This is the right half of a hand grip on the front of a lifting column, with a thumb switch for the lift. Positions are forward from the column face / height above the bench, in mm.
- A metal plate 7 thick and 32 wide, from height 235 to 294, carries a tang 8 thick and 14 high at height 259, reaching 54 forward, with cross holes at 19 and 47.
- The left half closes on the centre plane. Its 2.9 x 22 tapping screws arrive at both tang holes and at 167.5/384, 191/331 and 191/270.
- Switch: opening 30 x 21, half of it in this piece, centred at 191.5/366, leaning back 33 degrees.
- A tilting head above fills everything over height 295 as far as 147 forward.
- Someone leans on the front with 100 N.
- Wiped with ethanol; 300 a year.

The grip must pass under the head, rise in front of it and carry 100 N back to the tang. I mould it in ABS as a shell with 2.4 mm walls and 1 degree of draft.

The arm's top stays at height 284, 11 mm below the head. The upright starts 176 mm out, which leaves 29 mm for knuckles, and is 29 mm deep by 27 mm wide with both halves closed. Where the tang ends, the closed section is about 27 x 37 mm: 100 N x 151 mm gives roughly 5.5 MPa, low for ABS.

Ribs 1.5 mm thick reach in to the tang's side and brace the two screw bosses there. The bosses have blind pilot holes of 2.2 mm, slightly wider at the mouth, that stop 1.4 mm short of the outer face, so no screw shows on this side. A foot flange covers the metal plate and bears on its front.

CAD program (CadQuery, mm):

```python
"""Handle right."""

from math import sin, tan
import cadquery as cq

HANDLE_W = 27
PLASTIC_WALL = 2.4
MOUNT_T = 7
MOUNT_W = 32
MOUNT_Z = (235, 294)
TANG_L = 54
TANG_T = 8
TANG_Z = 259
HANDLE_KNEE, HANDLE_TIP = (205, 345), (171, 398)
HANDLE_SIDE = [(-9, 246), (205, 250, 24), (*HANDLE_KNEE, 25), (*HANDLE_TIP, 6), (156, 386, 6), (157, 366, 8), (176, 338, 10), (176, 284, 6), (-9, 284)]
GRIP_SCREWS, TANG_SCREWS = [(167.5, 384), (191, 331), (191, 270)], [(19, TANG_Z), (47, TANG_Z)]
LIFT_ROCKER = (30, 21)


def outline(points):
    """The profile with each rounded corner worked out as an arc."""
    out = cq.Workplane("XY").moveTo(*points[0])
    for i, p in enumerate(points[1:], 1):
        if len(p) != 3:
            out = out.lineTo(*p)
            continue
        corner = cq.Vector(*p[:2])
        a, b = [(cq.Vector(*q[:2]) - corner).normalized() for q in (points[i - 1], points[(i + 1) % len(points)])]
        half = a.getAngle(b) / 2
        start, end = corner + a * (p[2] / tan(half)), corner + b * (p[2] / tan(half))
        mid = corner + (a + b).normalized() * (p[2] * (1 / sin(half) - 1))
        out = out.lineTo(start.x, start.y).threePointArc((mid.x, mid.y), (end.x, end.y))
    return out.close()


SLANT = (cq.Vector(*HANDLE_TIP) - cq.Vector(*HANDLE_KNEE)).normalized()
THUMB = cq.Plane(cq.Vector(*HANDLE_KNEE) + SLANT * 25, xDir=SLANT, normal=(SLANT.y, -SLANT.x, 0))


def handle_body(wall=0):
    """The left half's outside; with a wall, its room."""
    side = outline(HANDLE_SIDE)
    if wall:
        side = side.offset2D(-wall)
    body = side.extrude(HANDLE_W / 2 - wall, taper=1)
    body = body.faces(">Z").edges("not <X").fillet(3.2 - wall)
    if not wall:
        mount = (
            cq.Workplane("XY")
            .moveTo(0, MOUNT_Z[0] + 1)
            .rect(MOUNT_T + 4, MOUNT_Z[1] - MOUNT_Z[0] - 2, centered=False)
            .extrude(MOUNT_W / 2, taper=1)
        )
        beyond = cq.Workplane(cq.Plane((MOUNT_T, 0, 0), xDir=(0, 1, 0), normal=(1, 0, -0.01))).rect(1000, 1000).extrude(-50)
        body = body.union(mount).cut(beyond)
    return body


def handle_half(hole, depth):
    half = handle_body().cut(handle_body(PLASTIC_WALL))
    ribs = (  # ribs brace the bosses on the tang
        cq.Sketch()
        .push([(x, 265.5) for x, _ in TANG_SCREWS])
        .rect(1.5, 34.4)
        .reset()
        .push([(TANG_L - 14, TANG_Z)])
        .rect(60, 1.5)
        .reset()
        .clean()
    )
    half = half.union(
        cq.Workplane("XY", origin=(0, 0, HANDLE_W / 2 - 2))
        .placeSketch(ribs)
        .extrude((TANG_T - HANDLE_W) / 2 + 2, taper=1)
    )
    for places, z in ((GRIP_SCREWS, 0), (TANG_SCREWS, TANG_T / 2)):
        for x, y in places:
            half = half.union(cq.Solid.makeCone(3.1, 3.3, HANDLE_W / 2 - 1 - z, cq.Vector(x, y, z)))
            half = half.cut(cq.Solid.makeCone(hole / 2 + 0.01 * depth, hole / 2, depth, cq.Vector(x, y, 0)))
    rocker = (
        cq.Workplane(THUMB)
        .polyline([(s * (LIFT_ROCKER[0] / 2 + 0.15 * (1 - abs(k))), s * k * LIFT_ROCKER[1] / 2) for s in (-1, 1) for k in (-1, 0, 1)])
        .close()
        .extrude(4, both=True)
    )
    return half.cut(rocker)


result = handle_half(2.2, HANDLE_W / 2 - 1.4).mirror("XY")
```
